Warm air from a video transmitter leaves a model aeroplane's foam nose through an opening on top. This part covers the opening. Datum: the middle of the recess floor; y aft along the floor, z outwards. The floor follows the nose and rises 17.5° towards the rear.
- The recess is 32.4 long, 31.4 wide at its front and 35.4 at its rear, with sides that open outwards.
- A round air passage, 22 across, comes up through the middle of the floor.
- Air passes from the front at up to 30 m/s; it shouldn't blow grass or dust in.
- Owners may hang a light aerial or a pitot tube on the part, with a tie or a screw up to 3.5 thick running crosswise, at least 8 above the floor.
- It stays in place for life and sees sun and knocks.
- 6,000 are needed a year.

I mould it in ABS, which is tough enough for knocks and glues well into foam. Plain ABS turns brittle in the sun, so it is coloured with carbon black, which slows that greatly.

A flat rim 1.5 thick fills the recess with 0.2 to spare all round. Its underside leaves a band about 3.6 wide for glue, clear of the air passage. On the rim stands a hipped hood that peaks 6.5 above the floor. Seven louvres, 1.5 wide and 8 long, are cut in its rear slope only, so the oncoming air meets a closed face and passes over them. That slope falls 16.4° from a floor that rises 17.5°, so it lies almost along the air's path. The bars between them are 1.5 as well, close to the hood's wall. The louvres run straight through along z, so the two mould halves form them without slides.

For the aerial, a lug about 3 thick rises from the front slope to 15 above the floor. Its 4 mm eye sits at 10, clear of the hood, so a tie can pass round. The eye is the one feature that needs a side pin.

CAD program (build123d, mm):

```python
"""Front vent."""

import math
from functools import cache
from build123d import *

DRAFT, PIN_DRAFT = 1, 0.6  # mouldings: walls, and ribs and bores


def tan(degrees):
    return math.tan(math.radians(degrees))


def spot(axis, u, v, w):
    """The point w along the axis; u and v are the other two coordinates in their order."""
    return Vector({"x": (w, u, v), "y": (u, w, v), "z": (u, v, w)}[axis])


def rect(u0, u1, v0, v1):
    return [(u0, v0), (u1, v0), (u1, v1), (u0, v1)]


def both(half, middle=0):
    """A symmetric outline from its one side."""
    return [(middle + p[0], *p[1:]) for p in half] + [(middle - p[0], *p[1:]) for p in reversed(half) if p[0]]


def contour(axis, corners, at, r=0, inset=0):
    """A closed outline across the axis. Corners are rounded by r, or by their own third value."""
    flat = [Vector(p[0], p[1]) for p in corners]
    sense = math.copysign(1, sum(a.cross(b).Z for a, b in zip(flat, flat[1:] + flat[:1])))
    bends, place = [], lambda q: spot(axis, q.X, q.Y, at)
    for k, p in enumerate(flat):
        a, b = (p - flat[k - 1]).normalized(), (flat[(k + 1) % len(flat)] - p).normalized()
        turn = math.atan2(a.cross(b).Z, a.dot(b))
        left, way = Vector(-a.Y - b.Y, a.X + b.X).normalized() / math.cos(turn / 2), math.copysign(1, turn)
        p += left * (sense * inset)
        if radius := corners[k][2] if len(corners[k]) > 2 else r:
            radius = max(radius - inset * sense * way, 0.2)
            centre, half = p + left * (radius * way), abs(math.degrees(turn)) / 2
            plane = Plane(place(centre), x_dir=place(centre) - place(p), z_dir=spot(axis, a.X, a.Y, 0).cross(spot(axis, b.X, b.Y, 0)))
            arc = Edge.make_circle(radius, plane, 180 - half, 180 + half)
            bends.append((arc @ 0, [arc], arc @ 1))
        else:
            bends.append((place(p), [], place(p)))
    return Wire([edge for (_, arc, end), (start, *_) in zip(bends, bends[1:] + bends[:1]) for edge in (*arc, Edge.make_line(end, start))])


def prism(axis, corners, start, end, draft=DRAFT, r=0, grow=0):
    """An outline extruded from start to end, narrowing by the draft as it goes."""
    foot = contour(axis, corners, start, r, -grow)
    if not draft:
        return Solid.extrude(Face(foot), spot(axis, 0, 0, end - start))
    return Solid.make_loft([foot, contour(axis, corners, end, r, abs(end - start) * tan(draft) - grow)], ruled=True)


def post(axis, centre, d, start, end, draft=0):
    """A round pin or hole of diameter d at start, narrowing by the draft."""
    plane, length = Plane(spot(axis, *centre, start), z_dir=spot(axis, 0, 0, end - start)), abs(end - start)
    return Solid.make_cone(d / 2, d / 2 - length * tan(draft), length, plane) if draft else Solid.make_cylinder(d / 2, length, plane)


def cut(*tools):
    """Takes each solid, or list of solids, from the part that is being built."""
    for tool in tools:
        add(tool, mode=Mode.SUBTRACT)


VENT = both([(15.5, -16, 2), (17.5, 16, 2)])


def vent_hood(inset, foot, ridge):
    return Solid.make_loft([contour("z", both([(13.5, -14), (15.5, 14)]), foot, 0, inset), contour("z", rect(-11, 11, -7, -3), ridge, 0, inset)], ruled=True)


def vent(louvres):
    """A rim with a hipped hood and seven louvres between two stations."""
    with BuildPart() as part:
        add([prism("z", VENT, 0, 1.5), vent_hood(0, 1.5, 6.5)])
        cut(vent_hood(1.6, 0, 5))
        cut(*(prism("z", rect(3 * k - 0.75, 3 * k + 0.75, *louvres), 8, 0, PIN_DRAFT) for k in range(-3, 4)))
    return part.part


VENT_EYE = (-6, 10)


@cache
def make_front_vent():
    """Its lug takes an aerial or a pitot tube."""
    with BuildPart() as part:
        add(vent((1, 9)))
        add((prism("x", [(-13.5, 1), (-1, 1), (-1.5, 15, 4.8), (-11.8, 15, 4.8)], -2, 2, 0) & prism("z", rect(-1.6, 1.6, -16, 2), 1, 16)) - vent_hood(1.6, 0, 5))
        cut(post("x", VENT_EYE, 4, -3, 3))
    return part.part


result = make_front_vent()
```
